Please design the holder for a floor sensor that stops our indoor robot at stairs. There is one in each corner of a 4 mm steel chassis plate, 600 a year in all.

The sensor has an M12 thread 30 mm long, a head 16 mm across and 2 mm thick at the lower end, and a 14 mm hexagon nut. It goes in from below and looks through a 22 mm window in the plate, 30° from plumb, toward the robot's end and, seen from above, turned 20° outward. The middle of the head's seat lies 8 mm above the plate's top and 5.8 mm inboard of the window's centre.

At the rear, a 16 mm pillar stands with its axis 20 mm inboard of that seat and 23 mm to one side, left or right, measured along and across the beam as seen from above.

The floor is 94 mm away along the beam, and the sensor accepts 50 to 140 mm. It weighs 12 g. Wet cleaning reaches this area.

Weight is no issue here; angle and room are. A 2 mm strip of DC01 with a single 30° bend gives a level foot and a sloping seat. One degree of bending error changes the 94 mm range by about 1 mm, which the 50 to 140 mm band swallows, so the bend needs no later adjustment.

The strip is 22 mm wide. That leaves 3 mm beside the 16 mm head, and 4 mm to the pillar on whichever side it stands, so one shape serves all four corners.

From the bend to the middle of the 12.2 mm hole there are 16 mm. The nut's corners reach 8.1 mm, so it sits fully on the flat.

The foot is 14 mm long and lies inboard of the window, clear of the beam. It is welded to the chassis, so no loose screw can shift the aim, and powder coated with it against the wet.

The model, in FreeCAD:

```python
"""Drop bracket. The origin is the middle of the head's seat, on the sheet's lower face and 8 above the chassis; x points along the beam as seen from above. The foot is welded on the chassis."""

import math
import FreeCAD as App
import Part
from FreeCAD import Vector

PLATE = 2  # sheet of the light brackets
HEAVY = 3  # the hole's cutter reaches twice this to either side of the seat
CHASSIS_Z, CHASSIS_T = 70, 4
CHASSIS_TOP = CHASSIS_Z + CHASSIS_T
DROP_TILT = 30
DROP_BRACKET_W = 22
DROP_FOOT = 14
DROP_ARM = 16
DROP_Z = CHASSIS_TOP + DROP_ARM * math.sin(math.radians(DROP_TILT))


def sin(degrees):
    return math.sin(math.radians(degrees))


def cos(degrees):
    return math.cos(math.radians(degrees))


DROP_FACE = App.Placement(Vector(0, 0, 0), App.Rotation(Vector(0, 1, 0), 180 - DROP_TILT))  # on the bracket, with z along the beam

half, knee, low = DROP_BRACKET_W / 2, -DROP_ARM * cos(DROP_TILT), CHASSIS_TOP - DROP_Z

# The bend's two arcs share a centre: radius PLATE inside, 2 * PLATE outside
centre = Vector(knee - 2 * PLATE * math.tan(math.radians(DROP_TILT / 2)), -half, low + 2 * PLATE)


def on_bend(radius, angle):
    """A point on the bend, at this angle from the foot's end of it."""
    return centre + Vector(radius * sin(angle), 0, -radius * cos(angle))


foot = Vector(knee - DROP_FOOT, -half, low)
head = Vector(half * cos(DROP_TILT), -half, half * sin(DROP_TILT))
foot_top = foot + Vector(0, 0, PLATE)
head_top = head + Vector(-PLATE * sin(DROP_TILT), 0, PLATE * cos(DROP_TILT))
outer = [on_bend(2 * PLATE, a) for a in (0, DROP_TILT / 2, DROP_TILT)]
inner = [on_bend(PLATE, a) for a in (DROP_TILT, DROP_TILT / 2, 0)]

section = Part.Wire([
    Part.LineSegment(foot, outer[0]).toShape(),
    Part.Arc(*outer).toShape(),
    Part.LineSegment(outer[-1], head).toShape(),
    Part.LineSegment(head, head_top).toShape(),
    Part.LineSegment(head_top, inner[0]).toShape(),
    Part.Arc(*inner).toShape(),
    Part.LineSegment(inner[-1], foot_top).toShape(),
    Part.LineSegment(foot_top, foot).toShape(),
])
bracket = Part.Face(section).extrude(Vector(0, DROP_BRACKET_W, 0))

hole = Part.makeCylinder(12.2 / 2, 4 * HEAVY, Vector(0, 0, -2 * HEAVY))
bracket = bracket.cut(hole.transformed(DROP_FACE.toMatrix()))

result = bracket
Part.show(result)
```
